A wafer lift, 200 a year, needs an upright from z 10 to 925 mm above the deck (x sideways, y forward from the ball screw). Two parallel 12 mm rails lie at ±50, 17 (M3, pitch 25) and a 57 mm nut housing runs between them, back to y -21; below is a base (M5 at ±60, 10.5 and ±63, -39; 4 mm pins at ±25, -34), above a top plate (M4 at ±64.5, -40 and ±64, 12.5), behind gussets (M5 at x ±30, z 60, 170, 280), left a stop block (M3 at y 14.5, z 296.5, 308.5), right an M12 socket (y -16.5, z 531), an M4 earth screw (y -16.5, z 496) and grease gun access (y 0, z 158), inside a 5 mm latch pin (x -32.5, z 324.66), sensors (M3 at x 34, z 97, 192, 707) and cable clips (M3 at x 31.5, z 135 and at x 23.5, z 250, 360, 470, 513, 592). The host tool's fittings take M5 inside (x ±20, z 783) and M3 behind (x ±51, z 703) and left (y -1, z 829, 848). A jammed arm bends it with 309 N·m; the axis may weigh 20 kg.

Weight decides the blank. A solid bar of 140 x 68.5 x 915 mm would start at 23.7 kg, 3.7 kg over the whole axis's limit, and closed cells cannot be milled into it. At 183 m a year the column is therefore extruded in aluminium 6063-T6, as a channel with three cells, then sawn and milled.

The channel is 87 mm wide at its mouth, which leaves room for sensors beside the nut housing. Its floor, at y -22.5, passes the housing by only 1.5 mm, so it is milled true with the rail seats.

The left rail lies against a milled edge 2 mm high. The right one has 0.3 mm of room and is set parallel to it. Under the seats 12 mm of metal takes M3 threads 7.5 mm deep without breaking into the cells.

The gusset screws go in from the channel, heads sunk in its floor. The latch pin is pressed into a 4.98 mm hole.

The model, in build123d:

```python
"""Column."""

from math import atan2, cos, degrees, hypot, radians, sin
from build123d import *

UP, DOWN, FRONT, BACK, RIGHT, LEFT = (0, 0, 1), (0, 0, -1), (0, 1, 0), (0, -1, 0), (1, 0, 0), (-1, 0, 0)


def both(*points):
    """Each point and its mirror image in x."""
    return [(side * x, *rest) for x, *rest in points for side in (-1, 1)]


def level(points, z):
    """Points (x, y) at height z."""
    return [(x, y, z) for x, y in points]


def upright(points, y):
    """Points (x, z) in the plane at y."""
    return [(x, y, z) for x, z in points]


def polar(r, angle):
    return r * cos(radians(angle)), r * sin(radians(angle))


def turned(point, angle):
    """A point turned about the origin."""
    return polar(hypot(*point), degrees(atan2(point[1], point[0])) + angle)


PITCH = {2: 0.4, 3: 0.5, 4: 0.7, 5: 0.8, 6: 1, 8: 1.25, 12: 1}  # coarse, but for M12 x 1
CLEARANCE = {3: 3.4, 4: 4.5, 5: 5.5}
COUNTERBORE = {3: 6.5, 4: 8, 5: 9.5}
DOWEL_D = 4
DOWEL_IN = 6
BASE_T = 10
GUSSET_X = 30
GUSSET_ZS = (60, 170, 280)
GUSSET_SCREWS = both(*[(GUSSET_X, z) for z in GUSSET_ZS])
BASE_SCREWS = both((60, 10.5), (63, -39))
COLUMN_DOWELS = both((25, -34))  # to the base
SUNK = {3: 3.3, 4: 4.5, 5: 5.5}  # depth of a counterbore
COLUMN_W, COLUMN_L, COLUMN_BACK, COLUMN_CHAMFER = 140, 915, -46, 3
COLUMN_TOP = BASE_T + COLUMN_L
SEAT_Y, LIP_Y, LIP_X = 17, 22.5, 64.5
DATUM_H, RAIL_PLAY = 2, 0.3  # the rail of the -x side lies against a machined edge; the other rail is set parallel
MOUTH_X, WALL_X, STEP_Y, FLOOR_Y, FLOOR_R = 43.5, 42.5, -9, -22.5, 4.5
FLOOR_X, BOW_STOCK = WALL_X - FLOOR_R, 1  # the floor and the lips' inner faces are milled true with the rail seats
RELIEF, RELIEF_YS = 0.5, (-34, 10)  # shallow field along each side
MARK_X, MARK = 8, 0.8  # vee groove along the back
SIDE_CELL = [(37, -40), (56, -40), (56, -32), (63.5, -32), (63.5, 5), (50, 5), (50, -30), (37, -30)]
MIDDLE_CELL = [(-14, -40), (14, -40), (14, -30), (-14, -30)]
BACK_HOLES, FLOOR_HOLES = both((51, 703)), both((20, 783))  # M3 and M5, for the host tool's fittings
SIDE_HOLES = [(-1, 829), (-1, 848)]  # y, z: M3, for the host tool's fittings
RAIL_X = 50
RAIL_W = 12
RAIL_PITCH = 25
SEAT_XS = (-RAIL_X - RAIL_W / 2, RAIL_X + RAIL_W / 2 + RAIL_PLAY)
RAIL_ZS = [RAIL_PITCH * (k + 1) for k in range(36)]
RAIL_SCREWS = both(*[(RAIL_X, z) for z in RAIL_ZS])
UPPER_H = 100
UPPER_Z = 329
LOWER_H, LOWER_Z = 155, 135.5
STROKE = 610
STROKE_START = -21
LIMIT_GAP = 1
LOW_LIMIT, HIGH_LIMIT = STROKE_START - LIMIT_GAP, STROKE_START + STROKE + LIMIT_GAP
REST_PAD_H = 3
PICK_UP = UPPER_Z - LOWER_Z - (UPPER_H + LOWER_H) / 2 - REST_PAD_H
LATCH_X = -29.5
LATCH_Z = -3
LATCH_OPEN = 12
HOOK_R = 2
PIVOT_L = 6
LATCH_PIN_D = 5
TRIP_IN = 8
LATCH_PIN_SEAT = LATCH_PIN_D - 0.02
TOE = (-34, -4)
TRIP = (LATCH_X - PIVOT_L / 2, round(UPPER_Z + LATCH_Z + turned(TOE, -LATCH_OPEN)[1] - HOOK_R - LATCH_PIN_D / 2, 2))  # x, z
HOUSING_TOP = 253
HOUSING_H = 90
NUT_Z = HOUSING_TOP - HOUSING_H
FLAG_Z = -17.5
FLAG_H = 20
CREEP_ZONE = (PICK_UP - FLAG_H / 2, PICK_UP + FLAG_H / 2)
REST_Z = 302.5
REST_HOLE_Y = 14.5
REST_PITCH = 12
REST_HOLES = [(-COLUMN_W / 2, REST_HOLE_Y, REST_Z + (k - 0.5) * REST_PITCH) for k in range(4)]
NUT_FLANGE_D = 53
NUT_FLANGE_T = 10
NIPPLE = (NUT_FLANGE_D / 2, 0, -NUT_FLANGE_T / 2)
NUT_PORT, NUT_PORT_D, NUT_PORT_HOLE = (0, NUT_Z + NIPPLE[2]), 8, 28  # y, z: at lift 0 a grease gun's 6 mm nozzle reaches the nipple through the column's side
TOP_SCREWS = both((64.5, -40), (64, 12.5))  # their holes let the plate shift 0.25 each way, to centre the bearings on the nut
SENSOR_X = 34
SENSOR_HOLE = 8
SENSOR_EYE = 19
SENSORS = {name: (SENSOR_X, LOWER_Z + FLAG_Z + lift + way * (SENSOR_EYE - FLAG_H / 2), way)  # x and z where the leads leave, and their way along z
           for name, lift, way in (("low", LOW_LIMIT, 1), ("high", HIGH_LIMIT, -1), ("home", CREEP_ZONE[1], 1))}
WIRE_X = 31
CLIP_ZS = (135, 250, 360, 470, 592)
CLIP_REACH = 7.5
CLIPS = [(24, CLIP_ZS[0], 1), *((WIRE_X, z, -1) for z in CLIP_ZS[1:])]  # x, z, and the side of the foot; the first leads the wires past the home sensor
SENSOR_SCREWS = [(x, z - way * SENSOR_HOLE) for x, z, way in SENSORS.values()]
TRUNK = (WIRE_X, FLOOR_Y + 3, 513)
CLIP_SCREWS = [(x + side * CLIP_REACH, z) for x, z, side in (*CLIPS, (WIRE_X, TRUNK[2], -1))]
SOCKET_X = COLUMN_W / 2 - RELIEF
SOCKET_Y = -16.5
SOCKET_Z = 531
SOCKET_D = 12
SOCKET_HOLE = 32
EARTH = (SOCKET_X, SOCKET_Y, SOCKET_Z - 35)


def facing(point, out, x_dir=None):
    """A place at point, with its z along out."""
    return Plane(point, x_dir=x_dir or (FRONT if out in (LEFT, RIGHT) else RIGHT), z_dir=out).location


def places(points, out):
    return [facing(point, out) for point in points]


def slab(xs, ys, zs, mode=Mode.ADD):
    with Locations((min(xs), min(ys), min(zs))):
        Box(*(abs(b - a) for a, b in (xs, ys, zs)), align=Align.MIN, mode=mode)


def outline(points, plane=Plane.XY, radius=0):
    with BuildSketch(plane, mode=Mode.PRIVATE) as sketch:
        with BuildLine():
            Polyline(points, close=True)
        make_face()
        if radius:
            fillet(sketch.vertices(), radius)
    return sketch.sketch


def symmetric(half):
    """A closed outline from its right half."""
    return half + [(-x, y) for x, y in reversed(half)]


def turn(profile, mode=Mode.ADD):
    """Revolves points (r, z) about z."""
    revolve(outline(profile, Plane.XZ), Axis.Z, mode=mode)


def holes(points, out, steps):
    """A hole at each point of the face that looks along out; steps are (diameter, depth) from its mouth."""
    with BuildPart(mode=Mode.PRIVATE) as tool:
        turn([(0, 0), *((d / 2, -depth) for d, depth in steps), (0, -steps[-1][1])])
    with Locations(*places(points, out)):
        add(tool.part, mode=Mode.SUBTRACT)


def drill(points, out, d, depth):
    holes(points, out, [(d, 0), (d, depth)])


def tap(points, out, m, depth, mouth=0):
    """Blind tapped holes, drilled three pitches deeper than their thread."""
    core, lead_in = m - PITCH[m], [(mouth, 0), (m, (mouth - m) / 2)] if mouth else [(m, 0)]
    holes(points, out, [*lead_in, (m, depth), (core, depth), (core, depth + 3 * PITCH[m])])


def counterbore(points, out, m, through, sunk=None):
    sunk = sunk or SUNK[m]
    holes(points, out, [(COUNTERBORE[m], 0), (COUNTERBORE[m], sunk), (CLEARANCE[m], sunk), (CLEARANCE[m], through)])


def column_section():
    """The extrusion: a channel with a lip on each flange and three cells."""
    x, (low, high) = COLUMN_W / 2, RELIEF_YS
    with BuildSketch(mode=Mode.PRIVATE) as section:
        with BuildLine():
            Polyline(symmetric([
                (x - COLUMN_CHAMFER, COLUMN_BACK), (x, COLUMN_BACK + COLUMN_CHAMFER), (x, low), (x - RELIEF, low + RELIEF), (x - RELIEF, high - RELIEF), (x, high),
                (x, LIP_Y), (LIP_X - BOW_STOCK, LIP_Y), (LIP_X - BOW_STOCK, SEAT_Y + DATUM_H), (MOUTH_X, SEAT_Y + DATUM_H),
                (MOUTH_X, STEP_Y), (WALL_X, STEP_Y - (MOUTH_X - WALL_X)), (WALL_X, FLOOR_Y)]), close=True)
        make_face()
        fillet(section.vertices().filter_by(lambda v: abs(v.Y - FLOOR_Y) < 0.01), FLOOR_R)
        with Locations((0, FLOOR_Y)):
            Rectangle(2 * (FLOOR_X - BOW_STOCK), 2 * BOW_STOCK)
        Polygon((MARK_X - MARK, COLUMN_BACK), (MARK_X + MARK, COLUMN_BACK), (MARK_X, COLUMN_BACK + MARK), align=None, mode=Mode.SUBTRACT)
        for cell in (SIDE_CELL, [(-u, v) for u, v in reversed(SIDE_CELL)], MIDDLE_CELL):
            add(outline(cell, radius=2), mode=Mode.SUBTRACT)
    return section.sketch


with BuildPart() as part:
    extrude(Pos(0, 0, BASE_T) * column_section(), COLUMN_L, dir=UP)
    slab(SEAT_XS, (SEAT_Y, LIP_Y), (BASE_T, COLUMN_TOP), Mode.SUBTRACT)
    slab((-LIP_X, LIP_X), (SEAT_Y + DATUM_H, LIP_Y), (BASE_T, COLUMN_TOP), Mode.SUBTRACT)
    slab((-FLOOR_X, FLOOR_X), (FLOOR_Y, SEAT_Y), (BASE_T, COLUMN_TOP), Mode.SUBTRACT)
    tap(upright(RAIL_SCREWS, SEAT_Y), FRONT, 3, 7.5)
    tap(level(BASE_SCREWS, BASE_T), DOWN, 5, 13)
    tap(level(TOP_SCREWS, COLUMN_TOP), UP, 4, 12)
    drill(level(COLUMN_DOWELS, BASE_T), DOWN, DOWEL_D, DOWEL_IN + 0.5)  # H7
    counterbore(upright(GUSSET_SCREWS, FLOOR_Y), FRONT, 5, FLOOR_Y - COLUMN_BACK)
    tap(upright(FLOOR_HOLES, FLOOR_Y), FRONT, 5, 12)
    tap(upright(CLIP_SCREWS + SENSOR_SCREWS, FLOOR_Y), FRONT, 3, 7)
    drill(upright([TRIP], FLOOR_Y), FRONT, LATCH_PIN_SEAT, TRIP_IN + 0.5)  # undersize, for a press fit
    drill(upright(BACK_HOLES, COLUMN_BACK), BACK, 3, 7)
    drill([(-SOCKET_X, y, z) for y, z in SIDE_HOLES], LEFT, 3, 7)
    tap(REST_HOLES, LEFT, 3, 7.5, mouth=4.2)
    drill([EARTH], RIGHT, 4, 7)
    for place, m, depth in (((SOCKET_Y, SOCKET_Z), SOCKET_D, SOCKET_HOLE), (NUT_PORT, NUT_PORT_D, NUT_PORT_HOLE)):  # tapped in the outer wall only
        holes([(SOCKET_X, *place)], RIGHT, [(m, 0), (m, 10), (m - PITCH[m], 10), (m - PITCH[m], depth)])

result = part.part
```
